- Holds a fixed roller axle under the side beam of a tracked chassis, with one roller disc on each side.
- Datum: the beam's flat underside and its middle plane. The beam is 20 mm wide, and the part is fixed under it. The beam's long edges are rounded to 4 mm, so the flat is 12 mm wide.
- The axle lies crosswise, 31 mm below the underside. Its shaft is 17.4 mm in diameter. A 19 mm collar on it stops 10 mm from the middle plane.
- Roller hubs begin 22 mm each side of the middle plane.
- Track lugs pass 64 mm below the underside on the straight run. At the rear hanger the track turns up by 37° round the roller, and the lug tops pass 33 mm from the axle's centre.
- Worst load: 730 N upward on one disc, 39 mm from the middle plane, together with 510 N sideways at the ground, 97 mm below the underside.
- Mud, stones and rain. 200 pieces a year.

Side load governs here, because it bends the part across its thin direction. At the axle the moment is 510 N × 66 mm + 730 N × 39 mm = 62 N m.

A length of 40 x 20 x 2 tube in S355 suits this. Its 20 mm width matches the beam and puts one face exactly where the axle's collar stops. The 40 mm side runs along the beam, which gives a long weld. The beam's rounded edges leave a groove between each wide wall and the beam, 0.5 mm open at the wall's inner face and 4 mm at its outer, and the weld has to fill it with a throat of at least 2 mm. The moment there is 510 N × 97 mm + 730 N × 39 mm = 78 N m, which puts about 68 MPa on two such welds, 32 mm long and 18 mm apart. With the axle hole taken out of both wide walls, the modulus is about 776 mm³, so the stress is 80 MPa even if the axle adds nothing.

The tube is sawn square at 49 mm. That leaves 18 mm below the axle's centre, so metal closes round the hole for the weld, and the end still clears the lugs by 15 mm on the straight run, and by 6.6 mm at the rear hanger's lower corner, where the track turns up. The 17.5 mm hole gives 0.1 mm of play and is drilled in a jig through both walls at once, which keeps the axle square.

The model, in build123d:

```python
"""Roller hanger. z = 0 is the beam's underside, and +Z points down; X runs across the beam."""

from build123d import *

AXIS_Z = 117  # the beam's axis; this height and the next count from the ground
ROLLER_Z = 66
TUBE_H, TUBE_W, TUBE_WALL, TUBE_R = 40, 20, 2, 4  # the beam and the hanger have the same section
BEAM_BOTTOM = AXIS_Z - TUBE_H / 2
PAST_AXLE = 18  # the hanger ends so far beyond the axle's centre
HANGER_L = BEAM_BOTTOM - ROLLER_Z + PAST_AXLE
SMALL_HOLE = 17.5
HANGER_HOLES = [(SMALL_HOLE, HANGER_L - PAST_AXLE)]
length = HANGER_L
holes = HANGER_HOLES
wall = TUBE_WALL

with BuildPart() as tube:
    with BuildSketch():
        RectangleRounded(TUBE_W, TUBE_H, TUBE_R)
        RectangleRounded(TUBE_W - 2 * wall, TUBE_H - 2 * wall, TUBE_R - wall, mode=Mode.SUBTRACT)
    extrude(amount=length)
    for d, z in holes:
        with Locations(Location((TUBE_W / 2, 0, z), (0, 90, 0))):
            Hole(d / 2)

result = tube.part
```
